The deck of a motion platform is a welded steel grid under a thin sheet. In its rear bay, short members tie the last cross beam to the rear edge tube.

- The two tubes are parallel, 60 mm deep and 320 mm apart, face to face.
- The members stand 540 mm apart, centre to centre. The sheet rests on them, level with the tubes' tops.
- A fixing block 50 mm square and 40 mm high is welded against one side of each, flush with the top.
- Worst load: a car wheel of 7.4 kN at mid-span, raised to 11 kN by the platform's acceleration.
- Indoors, painted with the finished grid.
- 80 a year.

The rib spans 320 mm and must finish flush with tubes 60 mm deep, so I use a box section of the same depth: 100 x 60 mm in S235, sawn square to 320 mm. It welds readily to its neighbours, and its flat side gives the fixing block a face to weld to.

With 11 kN at mid-span the bending moment is 11 x 0.32 / 4 = 0.88 kN m. A 4 mm wall gives about 23 cm³, so the stress is some 38 MPa. That is low for S235, and nothing here asks for a thicker wall.

Welding closes both ends, so a 6 mm hole in the underside lets the hot air out. The outer edges of the sawn ends are broken by 0.5 mm.

CAD program (build123d, mm):

```python
"""Short rib."""

from build123d import *

EDGE_BREAK = 0.5  # on the cut edges that a hand or a cable meets
TUBE_W, TUBE_H = 100, 60
RIB_SECTION = (4, 8)
RIB_SHORT = 320
VENT_D = 6
DOWN = (Align.CENTER, Align.CENTER, Align.MAX)


def face_at(origin, normal, x_dir=(0, 0, 1)):
    return Plane(origin, x_dir=x_dir, z_dir=normal)


def rims(faces):
    """The outer edges of these faces."""
    return [edge for face in faces for edge in face.outer_wire().edges()]


length = RIB_SHORT
section = RIB_SECTION
mitred = False

wall, corner = section
with BuildPart() as tube:
    with BuildSketch(Plane.YZ):
        RectangleRounded(TUBE_W, TUBE_H, corner)
        RectangleRounded(TUBE_W - 2 * wall, TUBE_H - 2 * wall, corner - wall, mode=Mode.SUBTRACT)
    extrude(amount=length / 2, both=True)
    if mitred:
        for side in (1, -1):
            split(bisect_by=face_at((side * (length - TUBE_W) / 2, 0, 0), (side, 1, 0)), keep=Keep.BOTTOM)
            split(bisect_by=face_at((side * (length / 2 - EDGE_BREAK), -TUBE_W / 2, 0), (side, -1, 0)), keep=Keep.BOTTOM)
    else:
        chamfer(rims(tube.faces().filter_by(Plane.YZ)), EDGE_BREAK)
    Cylinder(VENT_D / 2, TUBE_H, align=DOWN, mode=Mode.SUBTRACT)

result = tube.part
```
